Design the compartment that keeps the winding key, 15.5 x 6.2 x 1.9 mm, in the back of a gilt musical box. Seen from behind, with the datum on the wall's outer face at the middle of the opening and level with the movement plate's top, it fills an opening 20.1 mm wide, with corners of 0.4 mm radius, that runs from 0.05 mm below the datum to 8.05 mm above; its door, 0.8 mm thick, turns on an upright 0.8 mm pin 7.7 mm to the left and 0.95 mm inside. An M1.2 x 3 screw with a 1.8 mm head goes down into the 1.2 mm plate 6 mm to the right and 7.2 mm inside, and is reached from above with the box's top off and the movement halted while the lid is open, as the lid's lever lies over the screw when the lid is shut; 12 compartments a year will be built, for indoor use.

The opening sets the outside at 20 x 8 mm, with 0.05 mm of air all round. With 0.8 mm walls, the inside is 18.4 x 6.4 mm, so the key goes in flat with little room to rattle up and down. The body is 5.3 mm deep with a 0.6 mm floor. That leaves 4.7 mm inside: 0.8 for the door, 1.9 for the key and 2 mm for a fingernail.

I mill it from solid C360 brass rather than fold it. The pocket's corners get a 0.8 mm radius, which a small cutter leaves by itself. The screw lies behind the floor, so a foot 4 mm wide and 1.8 mm thick reaches back to it; with the plate's 1.2 mm that uses the whole 3 mm screw. The door pin's hole is 0.85 mm and runs through the upper and lower walls in one pass in a jig, so the two ends line up. It is gilt like the case.

CAD program (CadQuery, mm):

```python
"""Key locker.

It lies with its mouth up. From the datum, X runs to the right as seen from behind, Y up from the plate and Z out of the box.
LOCKER_SCREW and DOOR_PIVOT are places from the middle of the box: to the left as seen from behind, and toward the back.
LOCKER gives the datum's place to the left likewise, and its height above the box's underside.
"""

import cadquery as cq

SEAM = 0.05
SMALL_CLEAR = 1.3
CASE_W = 52
HINGE_PIN = 0.8
LOCKER, LOCKER_L, LOCKER_H, LOCKER_DEEP, LOCKER_WALL, LOCKER_FLOOR = (19, 15), 20, 8, 5.3, 0.8, 0.6  # key compartment in the back
LOCKER_SCREW, DOOR_PIVOT = (13, 18.8), (26.7, 25.05)


def rod(x, z, d, length):
    return cq.Workplane("XZ").center(x, z).circle(d / 2).extrude(-length)


locker = (
    cq.Workplane("XY")
    .center(0, LOCKER_H / 2)
    .rect(LOCKER_L, LOCKER_H)
    .extrude(-LOCKER_DEEP)
    .edges("|Z")
    .fillet(0.45)
)
cavity = (
    cq.Workplane("XY")
    .center(0, LOCKER_H / 2)
    .rect(LOCKER_L - 2 * LOCKER_WALL, LOCKER_H - 2 * LOCKER_WALL)
    .extrude(LOCKER_FLOOR - LOCKER_DEEP)
    .edges("|Z")
    .fillet(0.8)
)

x, z = LOCKER[0] - LOCKER_SCREW[0], LOCKER_SCREW[1] - CASE_W / 2
lug = (
    cq.Workplane("XY", origin=(x, 0, -LOCKER_DEEP))
    .center(0, 1.8 / 2)
    .rect(4, 1.8)
    .extrude(z - 1.7 + LOCKER_DEEP)
)

locker = (
    locker.cut(cavity)
    .union(lug)
    .cut(rod(x, z, SMALL_CLEAR, 2))
    .cut(rod(LOCKER[0] - DOOR_PIVOT[0], DOOR_PIVOT[1] - CASE_W / 2, HINGE_PIN + SEAM, LOCKER_H))
)

result = locker
```
